Each of a timer relay's four poles, 3 A at 250 V AC, needs a blade that leads from the relay's socket to its make contact: 1,200,000 a year, for -10 to 50 °C. Measured from the base's plug face, the blade reaches 6.8 mm outward into a socket for blades 2.2 to 2.6 mm wide and 0.5 mm thick; inward it passes a slot that widens from 2.72 to 3.26 mm at 1 mm and ends at 3 mm, and then stands between barriers 3.45 mm apart. It carries a silver contact with a 1 mm shank, 7.87 mm up and seated 1.54 mm to one side of the plug end's mid-plane, where the moving contact presses with 0.14 N, and it must stay in the base through plugging in and pulling out.

The contact's seat is out of line with the socket, so the blade has to step sideways by 1.54 - 0.25 = 1.29 mm. Two 45° bends do this between the base's floor and the contact. I stamp it from 0.5 mm brass, the socket's own thickness, and tin-plate it; brass conducts well and takes the 0.6 mm inside radius.

The plug end is 2.6 mm wide, with 1.2 mm corner radii to lead it into the socket. An eye in it leaves 1.4 x 0.5 = 0.7 mm², so 3 A makes 4.3 A/mm² there. The 3.2 mm shoulder stops on the slot's ledge when the relay is pulled out. A lug pushed up by 0.35 mm below the plug face stops the blade from sliding inward when it is plugged in.

At 0.14 N, 4.9 mm above the floor, the blade bends by FL³/3EI = 0.14 x 118 / (3 x 110,000 x 0.033), under 0.002 mm, so the contact gap holds.

CAD program (build123d, mm):

```python
"""Make blade."""

from math import cos, radians, sin, tan
from build123d import *

FROM_Y = (Align.CENTER, Align.MIN)
BLADE_W = 2.6
BLADE_T = 0.5
BLADE_OUT = 6.4
BREAK_Y = 9.35
MAKE_Y = BREAK_Y - 4.1
STANDOFF = 0.4  # ribs and bosses, which sit on the socket
TIP_Z, TIP_R = -STANDOFF - BLADE_OUT, 1.2
EYE_L, EYE_W, EYE_Z = 2.1, 1.2, -5
LUG_W, LUG_H, LUG_Z = 1.2, 0.35, -0.8
SHOULDER_W = 3.2
FLANGE_T = 1
FLOOR_Z = 3
POLE_Y = 4.2
HINGE_Z = 24.7
SWING = 2.8
CONTACT_H = 0.45
SHANK_D = 1
CONTACT_GAP = 0.35
LEAF_T = 0.16
LEAF_ARM = 17
LEAF_LIFT = 2.7
MOVING_Y = BREAK_Y - BLADE_T / 2 - 2 * CONTACT_H - LEAF_T / 2
LEAF_STEP = (MOVING_Y - POLE_Y - LEAF_ARM * sin(radians(SWING))) / cos(radians(SWING)) - LEAF_LIFT
CONTACT_Z = HINGE_Z - LEAF_ARM * cos(radians(SWING)) + (LEAF_LIFT + LEAF_STEP) * sin(radians(SWING))
CONTACT_TOP = CONTACT_Z + 1.5
MAKE_STEP = 2 * MOVING_Y - BREAK_Y - CONTACT_GAP - MAKE_Y
MAKE_CRANK = dict(at=4, step=MAKE_STEP, angle=45, radius=0.6)


def cranked(outline, thickness, at, step, angle, radius):
    """Strip of this outline, centred on z = 0, that steps up at y = at."""
    box = outline.bounding_box()
    with BuildPart() as strip:
        with BuildSketch(Plane.YZ):
            with BuildLine():
                FilletPolyline((box.min.Y - 1, 0), (at, 0), (at + step / tan(radians(angle)), step), (box.max.Y + 1, step), radius=radius + thickness / 2)
                offset(amount=thickness / 2)
            make_face()
        extrude(amount=box.size.X, both=True)
        extrude(outline, amount=step + thickness, both=True, mode=Mode.INTERSECT)
    return strip.part


def blade_outline(top, hole, width=SHOULDER_W):
    """The plug end, a shoulder that seats inside the base, and a hole for the contact or wire."""
    with BuildSketch() as outline:
        with Locations((0, TIP_Z)):
            Rectangle(BLADE_W, FLOOR_Z - TIP_Z, align=FROM_Y)
        with Locations((0, FLANGE_T)):
            Rectangle(SHOULDER_W, FLOOR_Z - FLANGE_T, align=FROM_Y)
            Rectangle(width, top - FLANGE_T, align=FROM_Y)
        fillet(outline.vertices().group_by(Axis.Y)[0], TIP_R)
        fillet(outline.vertices().group_by(Axis.Y)[-1], 0.6)
        with Locations((0, EYE_Z)):
            SlotOverall(EYE_L, EYE_W, rotation=90, mode=Mode.SUBTRACT)
        with Locations((0, hole)):
            Circle(SHANK_D / 2, mode=Mode.SUBTRACT)
    return outline.sketch


def cranked_blank():
    return cranked(blade_outline(CONTACT_TOP, CONTACT_Z), BLADE_T, **MAKE_CRANK)


blank = cranked_blank()
face = 0

with BuildPart() as blade:
    add(blank)
    for level, mode in ((BLADE_T / 2, Mode.ADD), (-BLADE_T / 2, Mode.SUBTRACT)):
        with BuildSketch(Plane.YZ):
            with BuildLine():
                Polyline((LUG_Z, level), (face, level), (face, level + LUG_H))
                TangentArc((face, level + LUG_H), (LUG_Z, level), tangent=(-1, 0))
            make_face()
        extrude(amount=LUG_W / 2, both=True, mode=mode)

result = blade.part
```
